A robot's wrist is to carry two grippers at once, ready in turn. Sizes in mm from the mounting face, z along the wrist axis.
- Below: a camera with a Ø31.5 spigot 2 high, and a radial slot for a 6 mm dowel at −y on Ø50. Four M6 screws on Ø50, at 45° to the axes, go in along z, with Ø11 washers.
- Grippers: both fit ISO 9409-1-50-4-M6 and have a lip that closes round a Ø63 spigot for 3 mm. Their faces are centred 44 to each side along x, at z 30, and lean outward by 45°. Each is clocked by a dowel at −y.
- Load: tools of 1.0 and 0.75 kg, and a 2 kg part 156 in front of one face.
- It counts toward the arm's payload, so keep it light.
- 4,000 a year.

Three faces at three angles, joined by as little metal as possible, would waste most of a milled block. So the bracket is investment cast in A356, and only its faces and holes are machined.

A foot of Ø66, 5 mm thick, has a recess for the camera's spigot. A 12 mm web rises from it to two pads 7 mm thick, with tapped M6 holes and Ø62.96 rims for the grippers' lips. Sideways, one gripper and its part bring about 4.5 N m to their arm of the web, at least 28 mm wide: some 7 MPa.

The pads partly overhang the foot's screws. Ø11.2 bores therefore run straight up past them, scalloping their edges, so washers and driver go in along z.

The dowels are pressed into 5.98 mm holes, 5.5 mm deep. That is more than the foot's thickness, so a rounded boss covers the hole there. Each pad also has three further 6 mm pin holes.

The part in OpenSCAD (millimetres):

```openscad
// Twin bracket.

$fn = 96;
eps = 0.01;

SLIP = 0.02;
LEAD_IN = 0.5;
CLEARANCE = 6.6;
TOOL_SPIGOT = 63;
TOOL_RECESS = 31.5;
TOOL_BOLT_R = 25;
TOOL_BOLT = 6;
TOOL_PIN = 6;
TOOL_PIN_SEAT = 5.98;
TOOL_PIN_LENGTH = 10;
BRACKET_R = 33;
BRACKET_BASE = 5;
BRACKET_WEB = 12;
BRACKET_SADDLE = 22;
SPOT_FACE = 11.2;
WEB_HOLE = 3;
WEB_HOLES = [[9, 17], [-9, 17]];
PIN_BOSS = 12;
PAD_X = 44;
PAD_Z = 30;
PAD_THICK = 7;
PAD_ANGLE = 45;
PAD_RECESS = 4;
FOOT_RECESS = 2.5;

function polar(r, angle) = [r * cos(angle), r * sin(angle)];
function circle_of(r, angles) = [for (a = angles) polar(r, a)];

TOOL_BOLTS = circle_of(TOOL_BOLT_R, [45, 135, 225, 315]);
TOOL_PIN_PLACE = polar(TOOL_BOLT_R, 270);
SPARE_PIN_HOLES = circle_of(TOOL_BOLT_R, [0, 90, 180]);
PIN_DEPTH = TOOL_PIN_LENGTH / 2 + 0.5;

// Round holes along z at the given places.
module bores(places, diameter, low, high) {
    for (p = places)
        translate([p.x, p.y, low])
            cylinder(d = diameter, h = high - low);
}

module on_pads() {
    for (side = [1, -1])
        translate([side * PAD_X, 0, PAD_Z])
            rotate([0, side * PAD_ANGLE, 0])
                children();
}

// A point (x, z) of the right-hand pad, seen in the plane of the web.
function pad_point(x, z) = [
    PAD_X + x * cos(PAD_ANGLE) + z * sin(PAD_ANGLE),
    PAD_Z - x * sin(PAD_ANGLE) + z * cos(PAD_ANGLE)
];

module web() {
    half = [
        [BRACKET_R - 4, 2],
        [BRACKET_R + 6, 2],
        pad_point(TOOL_BOLT_R, -PAD_THICK - 2),
        pad_point(TOOL_BOLT_R, -2),
        pad_point(-TOOL_BOLT_R, -2),
        pad_point(-TOOL_BOLT_R, -PAD_THICK - 2),
        [21, BRACKET_SADDLE + 12],
        [10, BRACKET_SADDLE]
    ];
    rotate([90, 0, 0])
        linear_extrude(BRACKET_WEB, center = true)
            polygon(concat(half, [for (i = [len(half) - 1 : -1 : 0]) [-half[i].x, half[i].y]]));
}

// The boss over the foot's pin: sloping sides, rounded into the top.
module pin_boss() {
    r = PIN_BOSS / 2;
    low = BRACKET_BASE - 1;
    slope = atan2(4, PIN_BOSS - low);
    arc_x = r - 2 - r * tan((90 - slope) / 2);
    steps = 24;
    arc = [for (i = [0 : steps])
        [arc_x, PIN_BOSS - r] + polar(r, slope + (90 - slope) * i / steps)];
    rotate([90, 0, 0])
        linear_extrude(BRACKET_R - 1.5)
            polygon(concat(
                [[-r - 2, low], [r + 2, low]],
                arc,
                [for (i = [steps : -1 : 0]) [-arc[i].x, arc[i].y]]
            ));
}

module pad() {
    r = TOOL_SPIGOT / 2 - SLIP;
    rotate_extrude()
        polygon([[0, -PAD_THICK], [r, -PAD_THICK], [r, -LEAD_IN], [r - LEAD_IN, 0], [0, 0]]);
}

// A round foot with a boss over its pin, a web, and two pads at 45 degrees that repeat the tool face.
module bracket_casting() {
    cylinder(r = BRACKET_R, h = BRACKET_BASE);
    web();
    pin_boss();
    on_pads() pad();
}

difference() {
    bracket_casting();

    // Foot
    bores([TOOL_PIN_PLACE], TOOL_PIN_SEAT, -eps, PIN_DEPTH);
    bores(TOOL_BOLTS, CLEARANCE, -eps, BRACKET_BASE + eps);
    bores(TOOL_BOLTS, SPOT_FACE, BRACKET_BASE, 2 * PAD_Z);
    bores([[0, 0]], TOOL_RECESS, -eps, FOOT_RECESS);

    // Web
    rotate([90, 0, 0])
        bores(WEB_HOLES, WEB_HOLE, -BRACKET_WEB / 2 - eps, BRACKET_WEB / 2 + eps);

    // Pads
    on_pads() {
        bores(TOOL_BOLTS, TOOL_BOLT, -PAD_THICK - eps, eps);
        bores([TOOL_PIN_PLACE], TOOL_PIN_SEAT, -PIN_DEPTH, eps);
        bores(SPARE_PIN_HOLES, TOOL_PIN, -PIN_DEPTH, eps);
        bores([[0, 0]], TOOL_RECESS, -PAD_RECESS, eps);
    }
}
```
